Behind each lockable door of an outdoor kiosk, a bracket must clamp the recessed handle to the door sheet and guide the inner ends of two lock rods. There are eight such doors, which makes 960 brackets a year.

Datum: the handle's centre, on the outer face of the 1.9 mm sheet. The handle's front flange, 100 wide and 200 high, lies outside. Its body, 88 x 170, passes through the sheet and is 50 deep. Two bosses with M6 threads, 65 above and below the centre, end 74 behind the datum.

The rods are 22 wide and 4.76 thick, with their front faces 56.3 behind the datum. Seen from outside, the upper rod runs 21.5 to the left of the centre and the lower one 21.5 to the right. Each slides 35 mm with about 60 N. Rods and handle are in place when the bracket goes on, from behind.

The bracket is a U of 1.9 mm galvanised sheet, 84 wide and 192 high, laser cut and bent twice. Galvanised stock needs no later finish behind the door.

Two M6 screws through 6.6 mm holes pull handle and bracket together with the sheet between them. For this the legs are 74.5 mm long overall. With legs of 74 mm the back would lie on the two bosses just as the ends of the legs met the door sheet (1.9 + 72.1 = 74), so the screws would press on the bosses and not on the sheet, and a leg bent 0.2 mm short would leave the handle loose. The extra 0.5 mm holds the back off the bosses until the screws spring it onto them, and that presses each leg on the sheet with about 75 N. The legs stand 96 mm from the centre: outside the 170 mm body, but still opposite the 200 mm front flange, so they pinch the sheet and do not bend it.

Each leg has a notch for its rod, open toward the door. A closed hole would have to be threaded over the rod, and the rods are there first. The notch is 22.5 wide, 0.25 mm clear on each side of the rod, and its floor lies 0.25 mm behind it. So the rod slides freely but cannot wander sideways or backward.

CAD program (build123d, mm):

```python
"""Lock bracket. Clamps the pan to the leaf and guides the inner ends of both rods."""

from build123d import *

SKIN_T = 1.9
PLATE_T = 4.76
HEAVY_BEND_R = 10  # inside radius in sheet over 6 mm; thinner sheet bends at one thickness
CLEAR = {4: 4.5, 5: 5.5, 6: 6.6, 8: 9, 10: 11, 12: 13.5, 16: 17.5}  # clearance hole for each thread
BOTH = (-1, 1)
LOCK_BOSSES, LOCK_BACK_V, LOCK_BRACKET = [(0, 65), (0, -65)], 74, (84, 192)
LOCK_BRACKET_SPRING = 0.5  # the back stands so far off the bosses until the screws spring it home; it is drawn unsprung
ROD_U = 21.5
ROD_V = 56.3
ROD_W = 22
X, Y, Z = Vector(1, 0, 0), Vector(0, 1, 0), Vector(0, 0, 1)
CUT = Mode.SUBTRACT
CENTRE = [(0, 0)]


def about(size, middle=0):
    """The two ends of a size that lies about a middle."""
    return middle - size / 2, middle + size / 2


def circles(d, spots=CENTRE):
    with BuildSketch() as sketch:
        with Locations(*spots):
            Circle(d / 2)
    return sketch.sketch


def beside(points, distance):
    """The line that runs at a distance to the left of the points."""
    line = [Vector(*point) for point in points]
    lefts = [Z.cross(b - a).normalized() for a, b in zip(line, line[1:])]
    moved = [p + (a + b) * (distance / (1 + a.dot(b))) for p, a, b in zip(line, lefts[:1] + lefts, lefts + lefts[-1:])]
    return [(p.X, p.Y) for p in moved]


def folded(points, t, inner=None):
    """Section of bent sheet: one face runs through the points, and the metal lies to their left."""
    inner, other = inner or (t if t < 6 else HEAVY_BEND_R), beside(points, t)
    with BuildSketch() as sketch:
        Polygon(*points, *other[::-1], align=None)
        for k in range(1, len(points) - 1):
            a, b, c = (Vector(*point) for point in points[k - 1:k + 2])
            inside, outside = (other[k], points[k]) if (b - a).cross(c - b).Z > 0 else (points[k], other[k])
            fillet(sketch.vertices().sort_by_distance((*inside, 0))[0], inner)
            fillet(sketch.vertices().sort_by_distance((*outside, 0))[0], inner + t)
    return sketch.sketch


def pad(axis, span, section, mode=Mode.ADD):
    """Extrudes a sketch along an axis, from one end of the span to the other."""
    plane, way = {"X": (Plane.YZ.offset(span[0]), X), "Y": (Plane.XZ.offset(-span[0]), Y), "Z": (Plane.XY.offset(span[0]), Z)}[axis]
    extrude(plane.location * section, amount=span[1] - span[0], dir=way, mode=mode)


def pocket(axis, span, section):
    pad(axis, span, section, CUT)


def holes(axis, span, d, spots=CENTRE):
    if spots:
        pocket(axis, span, circles(d, spots))


def block(xs, ys, zs, mode=Mode.ADD):
    with Locations((sum(xs) / 2, sum(ys) / 2, sum(zs) / 2)):
        Box(abs(xs[1] - xs[0]), abs(ys[1] - ys[0]), abs(zs[1] - zs[0]), mode=mode)


half, back = LOCK_BRACKET[1] / 2, LOCK_BACK_V + LOCK_BRACKET_SPRING + SKIN_T
with BuildPart() as part:
    pad("X", about(LOCK_BRACKET[0]), folded([(SKIN_T, -half), (back, -half), (back, half), (SKIN_T, half)], SKIN_T))
    for side in BOTH:
        block(about(ROD_W + 0.5, -side * ROD_U), (0, ROD_V + PLATE_T + 0.25), (side * half, side * (half - SKIN_T)), CUT)
    holes("Y", (LOCK_BACK_V, back), CLEAR[6], LOCK_BOSSES)

result = part.part
```
